A robot cleans its welding torch at a station that hangs below a travelling boom. We need the hanger. Its top is welded to the boom's flat underside, which is the datum.

The station weighs 9.5 kg. Its back plate is 100 mm wide and 430 high, centred 915 mm below the datum, with four M8 screws 70 mm apart across and 404 mm apart in height. The screws go in from the front only. On the same side, a small tray for wire clippings is welded on with its floor 1,205 mm below the datum.

The torch has to find the station in the same place every time, and may push on it with 500 N by mistake. Expect spatter and dust. Ten a year.

The torch drives into the station blind, so stiffness counts more than strength. I use a 120 × 120 × 5 mm square tube in S235, sawn to 1,215 mm, which ends just below the tray. At 500 N and 915 mm below the boom it bends by 500 × 915³ / (3 × 210,000 × 4.9 × 10⁶) = 0.12 mm, and the stress is about 6 MPa.

The width comes from the back plate. With 10 mm corner radii, a 120 mm tube has a flat of just 100 mm, so the plate bears across its full width; a 100 mm tube would leave its edges in the air.

Nobody can hold a nut inside a closed tube. The four holes are therefore 11 mm, for M8 rivet nuts set from the front. They go through one wall only.

The part in CadQuery (millimetres):

```python
"""Cleaner post. z = 0 is its free lower end; the boom's underside, the datum, lies at z = 1215. The station's side looks along +X."""

import cadquery as cq

RIVET_NUT_D = 11

HANGER = 120
HANGER_WALL = 5
HANGER_LENGTH = 1215
CLEANER_Z, CLEANER_SCREWS = -915, [(35, 202), (-35, 202), (-35, -202), (35, -202)]


def box_tube(w, h, wall, length):
    outer = cq.Workplane("XY").rect(w, h).extrude(length).edges("|Z").fillet(2 * wall)
    inner = cq.Workplane("XY").rect(w - 2 * wall, h - 2 * wall).extrude(length).edges("|Z").fillet(wall)
    return outer.cut(inner)


cleaner_screws = (
    cq.Workplane("YZ", origin=(HANGER / 2, 0, HANGER_LENGTH + CLEANER_Z))
    .pushPoints(CLEANER_SCREWS)
    .circle(RIVET_NUT_D / 2)
    .extrude(-(HANGER_WALL + 5))
)

result = box_tube(HANGER, HANGER, HANGER_WALL, HANGER_LENGTH).cut(cleaner_screws)
```
